- Encloses a motor's cooling fan, so that its air goes forward into the ducts.
- Zero is the front face of a 3 mm rear plate with a square opening of 272.3 mm; the hood starts there and runs rearward.
- Fan wheel: 225 across, its inlet eye 160 inside, ending at 64.
- An inlet ring lies inside the hood's rear wall: flange 220 across, 15 long, bell mouth opening to 180, throat 154 outside. It must dip a few millimetres into the eye. Its four M4 nuts are on a 204 circle, on the diagonals; a wire guard outside uses the same screws.
- 1000 m³/h, factory air, knocks from passing tools.
- At most 120 deep. 300 motors a year, one each.

A spun or pressed hood would need tools; at 300 a year a tray of 1.5 mm DC01, laser-cut and folded on four sides, needs none. Its corners are welded and it is coated afterwards. Along the bends the walls are 265 wide. At that width up to the rim, their edges would stand 2.8 mm apart at each corner, nearly twice the sheet's thickness and too wide for a sound weld. So from the end of the bends (3 mm from the outer face) to the rim the walls are 268 wide, which leaves a gap of 0.7 mm. Only a hole 3 mm high is left at each corner of the rear wall, and a spot of weld fills it.

The depth follows from the inlet. The ring is 15 long and should enter the eye by 3.5 mm, so the inside of the rear wall stands at 60.5 + 15 = 75.5 and the outside at 77. Round the throat 3 mm stays free of the wheel.

Outside, the tray is 272 mm square and fits the plate's opening with 0.15 a side, close enough to weld. That leaves 22 mm between wheel and walls at the narrowest, and more in the corners. The 180 mm vent matches the ring's bell mouth, and four 4.5 mm holes take the screws shared by ring and guard.

The part in build123d (millimetres):

```python
"""Fan hood. A tray with four folded walls; z = 0 is the rear wall's outer face, 77 behind the plate's front face, and z runs forward. The welds that close its corners are left out"""

from build123d import *

CLEARANCE = {3: 3.4, 4: 4.5, 5: 5.5, 6: 6.6, 8: 9, 10: 11, 12: 13.5}  # ISO 273, medium
JACKET_END = 645
HOOD = 272
HOOD_T = 1.5
HOOD_END = 722
HOOD_BEND_R = 1.5
VENT_D = 180
INLET_PCD = 204


def circle_of(pcd, count, start=0):
    return [polar(pcd / 2, start + 360 * k / count) for k in range(count)]


INLET_SCREWS = circle_of(INLET_PCD, 4, 45)
HOOD_H = HOOD_END - JACKET_END
HOOD_FLAT = HOOD - 2 * (HOOD_T + HOOD_BEND_R)
HOOD_BEND_W = HOOD_FLAT - 1
HOOD_WALL_W = HOOD - 2 * HOOD_T - 1  # beyond the bends, so that the corners nearly close for welding

t, r = HOOD_T, HOOD / 2
with BuildPart() as channel:
    with BuildSketch(Plane.XZ) as side:
        Polygon((0, 0), (r, 0), (r, HOOD_H), (r - t, HOOD_H), (r - t, t), (0, t), align=None)
        fillet(side.vertices().sort_by_distance((r, 0))[0], HOOD_BEND_R + t)
        fillet(side.vertices().sort_by_distance((r - t, t))[0], HOOD_BEND_R)
    extrude(amount=HOOD_BEND_W / 2, both=True)
    with Locations((r - t, 0, t + HOOD_BEND_R)):
        Box(t, HOOD_WALL_W, HOOD_H - t - HOOD_BEND_R, align=(Align.MIN, Align.CENTER, Align.MIN))
with BuildPart() as hood:
    with PolarLocations(0, 4):
        add(channel.part)
    Hole(VENT_D / 2)
    with Locations(*INLET_SCREWS):
        Hole(CLEARANCE[4] / 2)

result = hood.part
```
